A flat aluminium cover closes the side of a robot's turret, and this part seals the joint. Clean air inside stands at least 50 Pa above a booth full of ketone and ester vapour. The turret's face has corners at (0, 0), (0, 410), (338, 410), (566, 199) and (498, 0) mm, rounded to 66, 156, 176, 116 and 66 mm. The flat land is 22 mm wide, measured inward from that edge. Fourteen M6 screws pass it at even steps on a line 11 mm in from the edge, the first straight above the face's centre of area, each place rounded to whole millimetres. The gap may be up to 3 mm. The cover comes off for service. 400 a year.

A low pressure over a long joint asks for an even squeeze more than for strength. I drew a flat frame of closed-cell FKM sponge, 3 mm thick, to be squeezed by a third, to 2 mm, and so to take up small waves in the faces between screws some 112 mm apart. A frame of solid FKM, 2 mm thick with 6.6 mm holes, would have to be squeezed by 15 %, to 1.7 mm, and the screws cannot do that. Dry faces keep so wide and thin a strip from spreading, and 15 % then takes some 10 MPa. On 309 cm² that is 309 kN, or 22 kN a screw, where an M6 gives about 10. At 1.7 mm the strip would also be 23.5 mm wide, and stand 0.8 mm past the land on either side. A soft sponge takes some 0.2 MPa, which on its 296 cm² is 5.9 kN, or 0.4 kN a screw. So that the screws don't crush it, the cover stops on fourteen steel spacers, 12 mm across and 2 mm thick, with a 6.6 mm bore. I ask the turret's designer to have them glued to its face round the threads, so that none drops out while the cover is off. FKM swells badly in liquid ketones and esters, but only the thin outer edge meets the vapour. A gasket that thinner has wetted must be changed.

The frame is 20 mm wide and stays 1 mm inside the land on both sides, so that it neither hangs into the opening nor stands out where it would catch paint. The 12.5 mm holes for the spacers lie in the middle of the strip and leave over 3 mm of sponge on each side. Slipped over the spacers, they also hold the gasket in place while the cover goes on.

Cut from sheet, it needs no mould.

CAD program (build123d, mm):

```python
"""Turret gasket, flat on z = 0. It is drawn in the turret's axes: the brief's point (x, y) lies at (188 - x, 606 + y)."""

import math
from dataclasses import dataclass
from build123d import *

SWIVEL = 23
FLOOR = Location()
TURRET = Rot(0, 0, SWIVEL)
ALONG_X = Plane.YZ.location
TURRET_SIDE = 262
TURRET_ROWS = [  # x, rear, bottom, chin, front, nose height, brow, top, corner radius
    (-112, 168, 618, -330, -332, 900, -205, 1018, 35),
    (-106, 182, 604, -344, -346, 905, -210, 1032, 48),
    (-90, 190, 596, -352, -356, 908, -214, 1041, 55),
    (-45, 195, 593, -362, -368, 904, -210, 1052, 56),
    (0, 198, 591, -368, -376, 900, -205, 1060, 56),
    (88, 195, 594, -356, -377, 868, -187, 1052, 58),
    (175, 192, 599, -337, -378, 836, -168, 1036, 62),
    (TURRET_SIDE, 188, 606, -310, -378, 805, -150, 1016, 66),
]
COVER_RIM, GASKET, GASKET_FITTED, TURRET_COVER = 22, 3, 2, 8  # the gasket is closed-cell FKM sponge
SPACER_D, SPACER_PLAY = 12, 0.5  # steel spacers on the turret's face, round the screws, stop the cover at GASKET_FITTED
METRIC = {3: (0.5, 3.4, 6.5, 5.5, 2.5), 4: (0.7, 4.5, 8, 7, 3), 5: (0.8, 5.5, 10, 8.5, 4), 6: (1, 6.6, 11, 10, 5), 8: (1.25, 9, 15, 13, 6),
          10: (1.5, 11, 18, 16, 8), 12: (1.75, 13.5, 20, 18, 10), 16: (2, 17.5, 26, 24, 14), 24: (3, 26, 50, 36, 19)}
TURRET_HATCH = TURRET * Pos(TURRET_SIDE, 0, 0) * ALONG_X


def neighbours(items):
    return zip(items[-1:] + items[:-1], items, items[1:] + items[:1])


def chained(arcs):
    """The face inside a ring of arcs (start, middle, end) or corners (point,), joined by straight lines."""
    edges = []
    for _, arc, following in neighbours(arcs):
        if len(arc) == 3:
            edges.append(Edge.make_three_point_arc(*arc))
        if (Vector(arc[-1]) - Vector(following[0])).length > 1e-6:
            edges.append(Edge.make_line(arc[-1], following[0]))
    face = Face(Wire(edges))
    return face if face.normal_at().Z > 0 else -face


def rounded(corners, inset=0):
    """A polygon of corners (u, v, radius), anticlockwise, drawn in by inset."""
    arcs = []
    for before, (u, v, radius), after in neighbours(corners):
        corner = Vector(u, v)
        back, on = (Vector(*before[:2]) - corner).normalized(), (Vector(*after[:2]) - corner).normalized()
        half, middle, convex = math.acos(back.dot(on)) / 2, (back + on).normalized(), math.copysign(1, on.cross(back).Z)
        corner += middle * (convex * inset / math.sin(half))
        if radius:
            radius = max(radius - convex * inset, 4)
            leg = radius / math.tan(half)
            arcs.append((corner + back * leg, corner + middle * (radius / math.sin(half) - radius), corner + on * leg))
        else:
            arcs.append((corner,))
    return chained(arcs)


def chamfered(profile):
    """The plain corners (r, z) of a profile whose corners may name a chamfer: (r, z, chamfer)."""
    points = []
    for before, corner, after in neighbours(profile):
        if len(corner) == 2:
            points.append(tuple(corner))
            continue
        for other in (before, after):
            share = corner[2] / math.dist(corner[:2], other[:2])
            points.append(tuple(corner[k] + (other[k] - corner[k]) * share for k in (0, 1)))
    return points


def half_section(profile):
    """The half section of a round piece, ready to revolve about z."""
    return Face(Wire.make_polygon([(r, 0, z) for r, z in chamfered(profile)]))


def seen_from(frame, place):
    return frame.inverse() * place


def round_rim(face, count, z):
    """Places at even steps round an outline, from the point above its centre of area, rounded to whole millimetres."""
    wire = face.outer_wire()
    start = wire.param_at_point(wire.closest_points((face.center().X, 5000, 0))[0])
    return [Pos(round(p.X), round(p.Y), z) for p in (wire @ ((start + k / count) % 1) for k in range(count))]


@dataclass
class Holes:
    """Like holes. Each place lies on the face, with z out of the metal."""

    places: list
    d: float
    depth: float
    flat: bool = False
    pointed: bool = False
    reamed: bool = False
    sink: float = 0
    tap: int = 0
    tap_depth: float = 0
    pitch: float = 0

    @property
    def drilled(self):
        return round(self.d - (0.2 if self.d <= 13 else 0.5), 1) if self.reamed else round(self.d, 2)


def tapped(places, size, depth, through=False, pitch=None):
    pitch = pitch or METRIC[size][0]
    return Holes(places, round(size - pitch, 1), depth if through else round(depth + 2 * pitch, 1), tap=size, tap_depth=depth, pitch=pitch)


def drill(hole_sets):
    """Cuts holes, with their threads and countersinks, into the piece that is being built."""
    cutters = []
    for holes in hole_sets:
        r = holes.d / 2
        mouth = [(r, 0)]
        if holes.sink:
            mouth = [(r, r - holes.sink / 2), (holes.sink / 2, 0)]
        if holes.tap:
            mouth = [(r, -holes.tap_depth), (holes.tap / 2, -holes.tap_depth), (holes.tap / 2, 0)]
        ledge = [(holes.drilled / 2, -holes.depth)] * (holes.pointed and holes.reamed)
        floor = [(0, -holes.depth - 0.3 * holes.drilled * holes.pointed), *ledge, (r, -holes.depth)]
        profile = floor[:1] + mouth[1:] if holes.tap_depth == holes.depth else floor + mouth
        cutter = Solid.revolve(half_section(profile + [(0, 0)]), 360, Axis.Z)
        cutters += [place * cutter for place in holes.places]
    if cutters:
        add(cutters, clean=False, mode=Mode.SUBTRACT)


@dataclass(eq=False)
class Screws:
    """A set of like screws. Each place is the seat of a head; grip is the way from there to the tapped face. A washer is (bore, outside, thickness)."""

    body: str
    frame: Location
    places: list
    d: int
    length: float
    grip: float
    standard: str = "ISO4762"
    washer: tuple = ()

    @property
    def name(self):
        kind = {"ISO4762": "Cap", "ISO7380": "Button", "ISO10642": "Countersunk", "ISO4026": "Set"}[self.standard]
        return f"{kind} screw M{self.d}x{self.length}"

    def at(self, frame=FLOOR, down=0):
        return [seen_from(frame, self.frame * place * Pos(0, 0, -down)) for place in self.places]

    def through(self, frame, start=0, end=None):
        sink = round(2.24 * self.d + 0.05, 1) if self.standard == "ISO10642" else 0
        return Holes(self.at(frame, start), METRIC[self.d][1], (end or self.grip) - start, sink=sink)

    def recess(self, frame, depth):
        d, deeper = (self.washer[1] + 1, self.washer[2]) if self.washer else (METRIC[self.d][2], 0)
        return Holes(self.at(frame, -depth), d, depth + deeper, flat=True)

    def threads(self, frame, through=0):
        depth = through or math.ceil(self.length - self.grip + 1.5 * METRIC[self.d][0])
        return tapped(self.at(frame, self.grip), self.d, depth, bool(through))


def turret_section(row, inset=0):
    _, rear, bottom, chin, front, nose, brow, top, radius = row
    return rounded([(rear, bottom, radius), (rear, top, radius + 90), (brow, top, radius + 110), (front, nose, radius + 50), (chin, bottom, radius)], inset)


def cover_screws(body, hatch, outline, count, d, length, grip, standard="ISO7380"):
    return Screws(body, hatch, round_rim(outline, count, grip), d, length, grip, standard)


TURRET_COVER_SCREWS = cover_screws("turret", TURRET_HATCH, turret_section(TURRET_ROWS[-1], COVER_RIM / 2), 14, 6, 20, GASKET_FITTED + TURRET_COVER)


def flat_piece(outline, thickness, holes, window=None):
    with BuildPart() as piece:
        extrude(outline, thickness)
        if window:
            extrude(window, thickness, mode=Mode.SUBTRACT)
        drill(holes)
    return piece.part


def gasket_holes(screws, hatch):
    return [Holes([Pos(p.position.X, p.position.Y, GASKET) for p in screws.at(hatch)], SPACER_D + SPACER_PLAY, GASKET)]


TURRET_GASKET_FLAT = turret_section(TURRET_ROWS[-1], 1), GASKET, gasket_holes(TURRET_COVER_SCREWS, TURRET_HATCH), turret_section(TURRET_ROWS[-1], COVER_RIM - 1)

result = flat_piece(*TURRET_GASKET_FLAT)
```
